- Fills the narrow end of an underwater drone's tail cone with lift, round a swivelling nozzle.
- Datum: the nozzle's pivot, on the hull axis; aft positive, z up.
- Room along the axis: -21 to +1 mm. The cone has shoulders at +1 mm that the foam rests on.
- The cone's inside radius shrinks to 37 mm at the aft end.
- The nozzle swings 20° every way and sweeps a radius of 27.1 mm. The cone, with the foam already in it, is drawn on over the nozzle from aft.
- Two steering links run beside the nozzle, below z = -15.
- Air has to get past at the top.
- Sea water to 300 m. Five a year.

The nozzle must never touch this piece, and the whole cone slips over it, so the inside is a plain 55.4 mm bore: 0.6 mm clear of the nozzle at full swing.

Outside I keep a straight 36.8 mm radius that fits the cone's narrow end. A tapered outside would gain a little lift at the front, but a straight edge lets the block be routed from flat foam board in one outline, 22 mm thick. The foam is a closed-cell subsea grade of 0.25 g/cm³, coated with epoxy.

The arch stops at z = -14, which leaves the links free below it. At the crown a flat at z = 34.3 takes off 2.5 mm, and air escapes over it. What remains is about 25 cm³, or 19 g of lift, and most of it lies above the axis, where it helps the vehicle to stay upright.

The model, in CadQuery:

```python
"""Narrow cone foam. An arch over the nozzle, open below for its links.

The origin is on the hull axis at the foam's front face, 21 mm forward of the nozzle's pivot.
Here x points to starboard, y up and z aft; the brief's z is y here.
"""

import cadquery as cq

CROWN_WAY = 2.5
THIN_FOAM_T = 22
CONE_FOAM_BORE_R = 27.7
CONE_FOAM_RS = (41.3, 36.8)

envelope = cq.Workplane("XY", origin=(0, -14, 0)).box(
    76, 14 + CONE_FOAM_RS[1] - CROWN_WAY, THIN_FOAM_T, centered=(True, False, False)
)

foam = (
    cq.Workplane("XY")
    .circle(CONE_FOAM_RS[1])
    .circle(CONE_FOAM_BORE_R)
    .extrude(THIN_FOAM_T)
    .intersect(envelope)
)

result = foam
```
